The forearm of a robot swings between two fork cheeks on a ball bearing at each side. Each bearing's inner ring needs a journal that is fixed to its cheek.

- Bearing: 17 mm bore, 23 mm outside, 4 mm wide. Its inner ring is about 18.9 mm across at the face; the outer ring turns and must stay free.
- From the bearing's far face, the surface that the journal is drawn against is 4.5 mm away. It is flat and wider than the bearing.
- A cap outside the cheek sends a centring stub of 5.97 mm diameter up to 4 mm into the journal, and three M3 screws on an 11.5 mm circle.
- Past the bearing's far face there is 1.3 mm of room, for the screws' tips; then the forearm's mechanism begins.
- Radial load: about 350 N. The joint turns through 150 degrees, slowly.
- The bearing goes on at the bench, before the journal is installed.
- 80 a year.

The journal is a short turned disc of 7075, 17 mm across, with a 0.3 mm lead-in for pressing on the bearing. Steel isn't needed: 350 N on 17 x 4 mm is about 5 MPa.

A flange 18.4 mm across and 0.5 mm high stands between bearing and cheek. It is narrower than the inner ring's 18.9 mm face, so it locates that ring and holds the cheek 0.5 mm away from the turning outer ring.

The threads are in the hub itself, because the forearm leaves no room for nuts behind it. Three M3 holes go right through its 4.5 mm. They lie midway in the metal, with 1.25 mm to the centre hole and 1.25 mm to the journal's surface. They are tapped in a jig, to match the cap.

The 6 mm centre hole takes the cap's stub, which centres the hub on the cheek, so the screws only clamp.

The model, in build123d:

```python
"""Elbow hub. The journal of an elbow bearing; the cap's screws draw it toward the cheek."""

import math
from build123d import *

BEARINGS = {"6804": (20, 32, 7), "6803": (17, 26, 5), "6802": (15, 24, 5), "6801": (12, 21, 5), "6703": (17, 23, 4), "688": (8, 16, 4), "MR106": (6, 10, 3), "MR115": (5, 11, 4), "683": (3, 7, 3)}
LEAD_IN = 0.3
CHEEK_Z = (21, 27.5)
ELBOW_CAP_T = 2.5
ELBOW_PILOT = 6
ELBOW_CIRCLE = 11.5
HUB_FLANGE = (9.2, 0.5)


def polar(radius, angle, centre=(0, 0)):
    return centre[0] + radius * math.cos(math.radians(angle)), centre[1] + radius * math.sin(math.radians(angle))


HUB_HEIGHT = BEARINGS["6703"][2] + HUB_FLANGE[1]
CUT = Mode.SUBTRACT
X, Y, Z = Vector(1, 0, 0), Vector(0, 1, 0), Vector(0, 0, 1)


def at(point, out=Z, across=None):
    """A place on a face: its z points out of the metal."""
    return Location(Plane(Vector(point), x_dir=across, z_dir=out))


def outline(*corners, inset=0):
    """A polygon of corners (u, v) or (u, v, radius), drawn anticlockwise; inset moves every side inward."""
    points, edges, ends = [Vector(*c[:2]) for c in corners], [], []
    for k, corner in enumerate(corners):
        before, after = (points[k] - points[k - 1]).normalized(), (points[(k + 1) % len(points)] - points[k]).normalized()
        turn = math.atan2(before.cross(after).Z, before.dot(after))
        inward = Z.cross(before + after).normalized()
        point = points[k] + inward * (inset / math.cos(turn / 2))
        radius = max(corner[2] - math.copysign(inset, turn), 0) if len(corner) > 2 else 0
        reach = radius * abs(math.tan(turn / 2))
        ends.append((point - before * reach, point + inward * math.copysign(radius / math.cos(turn / 2) - radius, turn), point + after * reach, radius))
    for k, (start, middle, end, radius) in enumerate(ends):
        if (start - ends[k - 1][2]).length > 1e-6:
            edges.append(Edge.make_line(ends[k - 1][2], start))
        if radius:
            edges.append(Edge.make_three_point_arc(start, middle, end))
    return Face(Wire(edges))


def turned(axis, *profile, centre=(0, 0, 0), mode=Mode.ADD):
    """Revolves corners (radius, along) or (radius, along, fillet) about an axis."""
    line = Axis(centre, {"X": X, "Z": Z}[axis])
    plane = Plane(Vector(centre), x_dir=Y, z_dir=-Z) if axis == "X" else Plane(Vector(centre), x_dir=X, z_dir=-Y)
    return revolve(plane * outline(*profile), line, mode=mode)


def drilled(places, *profile):
    """Cuts a hole of corners (radius, depth) at each place."""
    section = outline((0, -profile[0][1]), *[(r, -depth) for r, depth in profile], *([(0, -profile[-1][1])] if profile[-1][0] else []))
    tool = Solid.revolve(Plane.XZ * section, 360, Axis.Z)
    add([place * tool for place in places], mode=CUT)


def plain(places, diameter, depth, above=0):
    drilled(places, (diameter / 2, -above), (diameter / 2, depth))


def lowered(places, depth):
    return [place * Pos(0, 0, -depth) for place in places]


ELBOW_SCREWS = [at((*polar(ELBOW_CIRCLE / 2, 120 * k), CHEEK_Z[1] + ELBOW_CAP_T)) for k in range(3)]

r, width, flange = BEARINGS["6703"][0] / 2, BEARINGS["6703"][2], HUB_FLANGE[0]
with BuildPart() as hub:
    turned("Z", (0, 0), (r - LEAD_IN, 0), (r, LEAD_IN), (r, width), (flange, width), (flange, HUB_HEIGHT), (0, HUB_HEIGHT))
    plain([at((0, 0, HUB_HEIGHT))], ELBOW_PILOT, HUB_HEIGHT)
    plain(lowered(ELBOW_SCREWS, CHEEK_Z[1] + ELBOW_CAP_T - HUB_HEIGHT), 3, HUB_HEIGHT)

result = hub.part
```
